- Keeps a stripper plate in the end of a punch guide against the pull of oily sheet, and releases it when pinched by two fingers.
- Datum: the common axis of guide and plate. The ring's mid-plane lies 2.75 mm inside the guide's end face.
- Guide: 38.1 mm bore with a groove 39.1 mm across and 1.8 mm wide. A notch in the rim, 15.5 mm wide and 5 mm deep from the end face, opens outwards for the fingers.
- Turret bore round the guide: nothing may reach further than 23.6 mm from the axis.
- Plate: rim groove 1.8 mm wide with a 34.8 mm root; the land behind it is 37.6 mm across.
- Stripping forces bypass the ring. It sees vibration, oil and repeated removal.
- 3,000 a year.

To lock, the ring must bridge two grooves; to release, it must vanish into one. Square wire of 1.5 mm does both. Seated, it is 39.1 mm outside and 36.1 mm inside: 0.5 mm lies in the guide and 0.75 mm overlaps the plate's rear land. Pinched by 1.2 mm in diameter, it clears the guide's bore and still stands off the plate groove's root.

That pinch closes the gap by π × 1.2 = 3.8 mm. The tabs' inner faces are 8.1 mm apart, so they don't meet. Over both tabs the ring is 11.1 mm wide, which leaves 2.2 mm a side in the notch. Their outer corners lie 23.5 mm from the axis, inside the turret bore.

Spring steel wire is bent in one plane, with 3 mm radii at the tabs. The ring is formed wider than it sits, so it presses outwards into its groove and stays put under vibration.

CAD program (CadQuery, mm):

```python
"""Locking ring. The tabs point to +x."""

import math
import cadquery as cq

SEAT_D = 38.1  # 1-1/2 in stripper plate seat
RING_WIRE = 1.5
RING_GROOVE_D = SEAT_D + 1  # in the guide
RING_R = (RING_GROOVE_D - RING_WIRE) / 2
TAB_Y, TAB_END, TAB_R = 4.8, 22.8, 3
TAB_FROM = math.sqrt((RING_R + TAB_R) ** 2 - (TAB_Y + TAB_R) ** 2)
RING_GAP = math.atan2(TAB_Y + TAB_R, TAB_FROM)  # half the ring's opening

knee_x = RING_R * math.cos(RING_GAP)
knee_y = RING_R * math.sin(RING_GAP)

path = (
    cq.Workplane("XY")
    .moveTo(TAB_END, TAB_Y)
    .lineTo(TAB_FROM, TAB_Y)
    .tangentArcPoint((knee_x, knee_y), relative=False)
    .threePointArc((-RING_R, 0), (knee_x, -knee_y))
    .tangentArcPoint((TAB_FROM, -TAB_Y), relative=False)
    .lineTo(TAB_END, -TAB_Y)
    .wire()
)

result = (
    cq.Workplane("YZ", origin=(TAB_END, TAB_Y, 0))
    .rect(RING_WIRE, RING_WIRE)
    .sweep(path)
)
```
